- Job: carries the drive force of one digit from a series spring to a push link, and rides on a ball guide.
- Datum: the push link's pin. x runs back along the drive axis, z is up.
- Push link: a fork with a 2.2 mm slot centred at y = -1.1, on a 2.96 mm pin.
- Spring: on the drive axis. Its end turn lies against a flat face at x = 5.5 and is pinched there by a plate of 13.4 x 15.4 mm with four M2 screws at y ±4.5, z ±5.7. Their nuts are 4 mm across flats and reach from x = 7.5 to 9.1.
- Guide carriage: top at z = -10.5, steel from x = 9 to 19. Two M2 threads, only 1.5 mm deep, at x = 14, y ±4. The screws are 3.5 mm long and also hold a 0.5 mm strip.
- A fixed stop meets the part at x = 19, between z = -10.5 and -9.2.
- Load: 42 N each way, also against the stop.
- 100 a year.

Spring and push link lie at one height, only 1.1 mm apart, so the force runs almost straight through an upright plate, and the guide below is left mainly with the link's side load. The piece is milled from 6061-T6: sole, ledge and upright first, then the lug from the other side.

The sole is 1.5 mm thick. With the 0.5 mm strip, that leaves exactly 1.5 mm of the 3.5 mm screws for the carriage's shallow threads. Its rear edge at x = 19 is the stop face.

At the stop the spring still pulls on the axis, and the upright bends. It is 1.5 mm thick, and weakest across its lower screw holes, where 8.6 mm of width is left: 42 x 5.7/(8.6 x 1.5²/6) = 74 MPa. The sole bends more: the pull acts 9.75 mm above its middle, and the carriage holds it only from its two screws back. Across their holes 9 mm of width is left: 42 x 9.75/(9 x 1.5²/6) = 121 MPa in bending, about half the yield of about 240.

A ledge rises to z = -7.8, 0.1 mm under the lower nuts' flats. It keeps them from turning while their screws are driven from the front. The lug is 2 mm thick for the 2.2 mm fork, with its bore reamed to 3 mm.

CAD program (build123d, mm):

```python
"""Slider bracket. Its origin is the slider's pin."""

from build123d import *

AXIS_Z = 19
KEYWAY_Z = 2.5
SOLE_T = 1.5
M2_CLOSE = 2.2
M2_CLEAR = 2.4
CARRIAGE_STEEL_L = 10
CARRIAGE_SCREW_Y = 4
CARRIAGE_TOP = KEYWAY_Z + 6
CARRIAGE_X = 14
UPRIGHT_X = 4
PLATE_W = 13.4
PLATE_H = 15.4
PLATE_R = 2
PLATE_T = 1.5
PLATE_SCREWS = [(y, z) for y in (-4.5, 4.5) for z in (-5.7, 5.7)]
SOLE_END_X = CARRIAGE_X + CARRIAGE_STEEL_L / 2
LEDGE_X, LEDGE_Z = 9.1, -7.8  # a ledge that keeps the two lower nuts from turning
LINK_T = 2
EYE_R = 2.4
DRIVE_Y = -1.1
BORE_D = 3
LEAD_IN = 0.3
TO_PLUS_Y = Rot(-90, 0, 0)


def rounded(points, radius):
    with BuildSketch() as face:
        with BuildLine():
            Polyline(*points, close=True)
        make_face()
        fillet(face.vertices(), radius)
    return face.sketch


def box(xs, ys, radius=0):
    corners = [(xs[0], ys[0]), (xs[1], ys[0]), (xs[1], ys[1]), (xs[0], ys[1])]
    if radius:
        return rounded(corners, radius)
    with BuildSketch() as face:
        with BuildLine():
            Polyline(*corners, close=True)
        make_face()
    return face.sketch


def side_plane(y):
    """A sketch plane with the part's x and z, at y; it extrudes toward -y."""
    return Plane.XZ.offset(-y)


def bore_tool(d, depth):
    """What a pin's bore takes away: its mouth, with a lead-in, is at the origin, and it runs toward -z."""
    with BuildPart() as tool:
        with BuildSketch(Plane.XZ):
            with BuildLine():
                Polyline((0, 0), (d / 2 + LEAD_IN, 0), (d / 2, -LEAD_IN), (d / 2, -depth), (0, -depth), close=True)
            make_face()
        revolve(axis=Axis.Z)
    return tool.part


def both(x, y):
    return [(x, -y), (x, y)]


sole = CARRIAGE_TOP - AXIS_Z
with BuildPart() as bracket:
    with BuildSketch(Plane.YZ.offset(UPRIGHT_X)):
        add(box((-PLATE_W / 2, PLATE_W / 2), (sole, 0)))
        RectangleRounded(PLATE_W, PLATE_H, PLATE_R)
        with Locations(*PLATE_SCREWS):
            Circle(M2_CLEAR / 2, mode=Mode.SUBTRACT)
    extrude(amount=PLATE_T)
    with BuildSketch(Plane.XY.offset(sole)):
        add(box((UPRIGHT_X, SOLE_END_X), (-PLATE_W / 2, PLATE_W / 2)))
        with Locations(*both(CARRIAGE_X, CARRIAGE_SCREW_Y)):
            Circle(M2_CLOSE / 2, mode=Mode.SUBTRACT)
    extrude(amount=SOLE_T)
    with BuildSketch(Plane.XZ):
        add(box((UPRIGHT_X, LEDGE_X), (sole, LEDGE_Z)))
    extrude(amount=PLATE_W / 2, both=True)
    with BuildSketch(side_plane(DRIVE_Y)):
        add(box((0, UPRIGHT_X), (-EYE_R, EYE_R)))
        Circle(EYE_R)
    extrude(amount=LINK_T / 2, both=True)
    add(Pos(0, DRIVE_Y + LINK_T / 2) * TO_PLUS_Y * bore_tool(BORE_D, LINK_T), mode=Mode.SUBTRACT)

result = bracket.part
```
